- One of two uprights that hold a robot's nodding head; this one also carries the tilt motor.
- Datum: tilt axis; x sideways, y to the rear, z up.
- Base plate: top at z = −105.7, with 5.5 mm holes at x = −45, y = 27 and 50.
- Tilt shaft bearing: 12 x 21 x 5 mm, on the axis, inner side at x = −40.
- Motor: 36 mm diameter, axis at y = 10.4, z = 38.6, front face at x = −40, body toward the middle. 22 mm pilot, 2 mm high; four M3 threads on a 28 mm circle; 8 mm shaft pointing outward.
- Between the head's hub, ending at x = −38, and a gear starting at x = −52.
- Load: 12 N m of tilt torque at peak, 400 N between the gears, half of a 4.5 kg head.
- Dry, indoors.
- Two a year.

Motor and tilt shaft must keep their 40 mm gear distance under 400 N. Both seats are therefore cut in one piece in one set-up, and the gear force closes inside it. It is milled from aluminium plate.

The 10 mm thickness leaves 2 mm to the hub on one side and 2 mm to the gear on the other. That gap rules out standing screw heads, so the motor's four M3 screws are countersunk from outside.

From the inner face come a 21 mm bearing seat, 5 mm deep, with a 19 mm hole behind it as a shoulder, and a 22 mm pilot recess, 2.5 mm deep. Between the two seats 18.5 mm of metal remain.

The outline wraps a 20 mm radius round the motor, 18 mm round the bearing, and a foot 42 mm long. Two M5 threads go up into the foot, 23 mm apart: 12 N m puts about 520 N on a screw.

The model, in CadQuery:

```python
"""Motor cheek. Side -1 carries the tilt motor."""

import math
import cadquery as cq

TILT_Z = 1226
PLATE = 6.35
MODULE = 1
TILT_GEARS = (20, 60)
PAN_GEAR_Z, PAN_FACE = 1106, 8
PAN_PLATE_Z = PAN_GEAR_Z + PAN_FACE
CHEEK_X, CHEEK_T, CHEEK_R = 40, 10, 18
CHEEK_FOOT = (18, 60)
CHEEK_SCREWS = (27, 50)
MOTOR_ANGLE = 75
MOTOR_PILOT, MOTOR_PCD = 22, 28

PITCH = {2: 0.4, 2.5: 0.45, 3: 0.5, 4: 0.7, 5: 0.8, 6: 1, 8: 1.25}
CLEAR = {2: 2.4, 2.5: 2.9, 3: 3.4, 4: 4.5, 5: 5.5, 6: 6.6, 8: 9}


def polar(r, angle):
    return r * math.cos(math.radians(angle)), r * math.sin(math.radians(angle))


def hull(plane, *rounds):
    """An outline round circles (x, y, r) in anticlockwise order, on their tangents."""
    ways = []
    for a, b in zip(rounds, rounds[1:] + rounds[:1]):
        ways.append(math.degrees(math.atan2(b[1] - a[1], b[0] - a[0]) - math.acos((a[2] - b[2]) / math.dist(a[:2], b[:2]))))
    outline = plane
    for k, (x, y, r) in enumerate(rounds):
        first, sweep = ways[k - 1], (ways[k] - ways[k - 1]) % 360
        start, middle, end = [(x + dx, y + dy) for dx, dy in (polar(r, first + sweep * f) for f in (0, 0.5, 1))]
        outline = outline.lineTo(*start) if k else outline.moveTo(*start)
        outline = outline.threePointArc(middle, end)
    return outline.close()


def tap(place, m, depth=None):
    """A cutter for a blind thread that rises from the place, with the tap drill's run-out and point beyond it."""
    depth, core = depth or 2 * m + 1.5, round(m - PITCH[m] + 0.01, 1)
    end = depth + 2 * PITCH[m]
    tip = end + core / 2 * math.tan(math.radians(20))
    return (
        cq.Workplane("XZ", origin=place)
        .polyline([(0, 0), (m / 2, 0), (m / 2, depth), (core / 2, depth), (core / 2, end), (0, tip)])
        .close()
        .revolve(360, (0, 0, 0), (0, 1, 0))
    )


TILT_CENTRES = MODULE * sum(TILT_GEARS) / 2
PAN_PLATE_TOP = PAN_PLATE_Z + PLATE
CHEEK_LOW = PAN_PLATE_TOP - TILT_Z
TILT_MOTOR = polar(TILT_CENTRES, MOTOR_ANGLE)  # behind and above the tilt axis

side = -1

(y0, y1), x0 = CHEEK_FOOT, side * (CHEEK_X + CHEEK_T / 2) - CHEEK_T / 2
rounds = ((y0 + 1, CHEEK_LOW + 1, 1), (y1 - 1, CHEEK_LOW + 1, 1), (*TILT_MOTOR, 20), (0, 0, CHEEK_R))
inner = cq.Workplane("YZ", origin=(side * CHEEK_X, 0, 0))
outer = cq.Workplane(cq.Plane(origin=(x0, *TILT_MOTOR), xDir=(0, *polar(1, MOTOR_ANGLE)), normal=(-1, 0, 0)))

cheek = (
    hull(cq.Workplane("YZ", origin=(x0, 0, 0)), *rounds)
    .extrude(CHEEK_T)
    # tilt bearing
    .copyWorkplane(inner)
    .pushPoints([(0, 0)])
    .cboreHole(19, 21, 5)
    # tilt motor's pilot and shaft
    .copyWorkplane(inner)
    .pushPoints([TILT_MOTOR])
    .cboreHole(12.5, MOTOR_PILOT, 2.5)
    # clearance holes for ISO 10642 heads
    .copyWorkplane(outer)
    .polarArray(MOTOR_PCD / 2, 45, 360, 4)
    .cskHole(CLEAR[3], 2.24 * 3, 90)
)
for y in CHEEK_SCREWS:
    cheek = cheek.cut(tap((side * (CHEEK_X + CHEEK_T / 2), y, CHEEK_LOW), 5))

result = cheek
```
